Four cables and two air tubes, 5 to 6 mm each, pass through the hollow gearbox that rolls a robot's forearm. They twist by ±180° and must never touch the parts spinning round them.

Distances run rearward from the gearbox's output face. The output, which turns with the forearm, has a 26 mm bore for the first 19 mm. Then comes the input shaft, bore 29 mm, at up to 3,100 rpm, ending with its pulley at 78 mm. A fixed steel plate with a 36 mm hole stands from 87 to 92 mm. In front of the output face, a steel ring is bolted on; it has a recess 36.2 mm across and 2 mm deep, facing the output.

The cables are threaded through with their plugs on. The largest are two round ones of 15 mm; the others are 14 × 10 and 13 × 8.5 mm.

The guard should turn with the forearm, so that the cables do not rub where they leave it in front. A 36 × 2 mm flange lies in the ring's recess and is held against the gearbox's output, with no screws.

The tube is 25.96 mm outside. It fits the output's bore and clears the spinning shaft by 1.5 mm. The bore is 22 mm, set by the plugs: the second 15 mm plug must pass beside a 5.5 mm cable, 20.5 mm together. The smaller plugs follow, and the air tubes go last.

At 98 mm overall it reaches 96 mm behind the output face, 4 mm past the steel plate, so the cables are also shielded from the plate's edge.

I turn it from acetal rod. It is smooth against cable jackets, and a 2 mm wall is enough because only the cables lean on it: even 20 N at the rear end, 77 mm behind the output's bore, bends it by just 0.1 mm of the 1.5 mm clearance. Both ends of the bore are chamfered 0.8 mm.

The model, in CadQuery:

```python
"""J4 cable tube. z runs rearward from the flange's front face; the gearbox's output face lies at z = 2."""

import cadquery as cq

LEAD_IN = 0.5
BORE_LEAD_IN = 0.8
FIT = 0.04
J4_TUBE = (26, 22, 36, 2, 98)

d, bore_d, flange, thick, length = J4_TUBE
r = (d - FIT) / 2
bore_r = bore_d / 2
flange_r = flange / 2

# (radius, z) corners: up the outside, then down the bore
profile = [
    (flange_r - LEAD_IN, 0),
    (flange_r, LEAD_IN),
    (flange_r, thick - LEAD_IN),
    (flange_r - LEAD_IN, thick),
    (r, thick),
    (r, length - LEAD_IN),
    (r - LEAD_IN, length),
    (bore_r + BORE_LEAD_IN, length),
    (bore_r, length - BORE_LEAD_IN),
    (bore_r, BORE_LEAD_IN),
    (bore_r + BORE_LEAD_IN, 0),
]

tube = cq.Workplane("XZ").polyline(profile).close().revolve(360, (0, 0, 0), (0, 1, 0))

result = tube
```
